- A sliding stop that lets a robot's turret turn 180° each way before it is caught. One per robot, 1,500 a year.
- Datum: the swing axis and the floor of a ring-shaped track in the base, radii 102 to 166 mm. Angles run from the lever's middle position.
- The lever slides 12° each way.
- The turret's dog, a 24 mm pin on 149 mm radius, pushes it. The pin ends 13 mm above the floor; its 32 mm collar starts at 29 mm.
- Each end carries a crush sleeve, 24 across and 60 long, on an M8 post. The sleeve's middle lies at radius 120, angle ±32°, height 15, square to that radius.
- An 18 mm washer at radius 172, its underside 10.4 mm up, keeps the lever down.
- Load: a sleeve folds at 30 kN, which puts 30 × 120 / 149 = 24 kN on the dog.
- Greasy, closed room.

The lever is a curved block, cut away in places to a thin foot, and carries shock, so it is investment cast in steel; only the two M8 threads are cut.

It follows the track with 0.4 mm of play at each wall. At 27 mm high it passes 2 mm under the dog's collar and backs the sleeves over their full diameter. The end faces stand 30 mm short of the ±32° radii, which puts each 60 mm sleeve's middle where it belongs.

A 24 mm nose in the middle meets the dog. On both sides of it the block drops to a 10 mm foot, 3 mm below the pin's end. The pin's side touches the nose 147 mm out from the axis. At the nose's root, 11 mm from the force, bending is 24,000 × 11 / (17 × 24² / 6) = 160 MPa, even without the foot's help. The inner corners have a 10 mm radius.

The nose stops at radius 162, since the washer reaches in to 163. The foot runs on under the washer with 0.4 mm to spare.

The part in CadQuery (millimetres):

```python
"""Stop lever."""

import math
import cadquery as cq

PITCH = {3: 0.5, 4: 0.7, 5: 0.8, 6: 1, 8: 1.25, 10: 1.5, 12: 1.75, 16: 2, 20: 1.5}  # M20 is a fine thread


def polar(radius, angle):
    return radius * math.cos(math.radians(angle)), radius * math.sin(math.radians(angle))


DECK_BOSS = 204
TRACK_R = (DECK_BOSS / 2, 166)
TRACK_PLAY = 0.4
LEVER_T = 27
LEVER_FOOT = 10
LEVER_NOSE = 24
LEVER_TIP = 162
SLEEVE_R = 120
SLEEVE_ANGLE = 32
SLEEVE_Z = 15
SLEEVE_L = 60
STOP_POST = (8, 20)
DOG_RELIEF, DOG_RELIEF_R = [(136, LEVER_NOSE / 2), (180, LEVER_NOSE / 2), (180, 76), (120, 76)], 10


def tapped(plane, screw, depth):
    """Threads of that depth: blind."""
    drill_r = round(screw - PITCH[screw] + 0.01, 1) / 2
    drill_depth = depth + 3 * PITCH[screw]
    point = drill_r / math.tan(math.radians(70))
    return (
        plane.polyline([
            (0, 0),
            (screw / 2, 0),
            (screw / 2, -depth),
            (drill_r, -depth),
            (drill_r, -drill_depth),
            (0, -drill_depth - point),
        ])
        .close()
        .revolve(360, (0, 0, 0), (0, 1, 0))
    )


def arc_band(inner, outer, half_angle, beyond):
    """Part of a flat ring about +x. Its ends are parallel to the radii at that angle, and lie so far beyond them."""
    inner_angle, outer_angle = (half_angle + math.degrees(math.asin(beyond / r)) for r in (inner, outer))
    return (
        cq.Workplane("XY")
        .moveTo(*polar(inner, -inner_angle))
        .threePointArc((inner, 0), polar(inner, inner_angle))
        .lineTo(*polar(outer, outer_angle))
        .threePointArc((outer, 0), polar(outer, -outer_angle))
        .close()
    )


def stop_lever_skin():
    """Down to the foot it is relieved on each side of the nose for the dog, and round the tip for the washer."""
    band = arc_band(TRACK_R[0] + TRACK_PLAY, TRACK_R[1] - TRACK_PLAY, SLEEVE_ANGLE, -SLEEVE_L / 2)
    skin = band.extrude(LEVER_T).edges("|Z").fillet(3)
    relief = (
        cq.Workplane("XY", origin=(0, 0, LEVER_FOOT))
        .polyline(DOG_RELIEF)
        .close()
        .extrude(LEVER_T)
        .edges("|Z")
        .fillet(DOG_RELIEF_R)
    )
    tip = cq.Workplane("XY", origin=(LEVER_TIP, 0, LEVER_FOOT)).box(
        TRACK_R[1] - LEVER_TIP, 2 * LEVER_NOSE, LEVER_T, centered=(False, True, False)
    )
    return skin.cut(relief).cut(relief.mirror("XZ")).cut(tip)


post_thread = tapped(
    cq.Workplane("XY", origin=(SLEEVE_R, -SLEEVE_L / 2, SLEEVE_Z)), STOP_POST[0], 14
).rotate((0, 0, 0), (0, 0, 1), SLEEVE_ANGLE)

lever = stop_lever_skin().cut(post_thread).cut(post_thread.mirror("XZ"))

result = lever
```
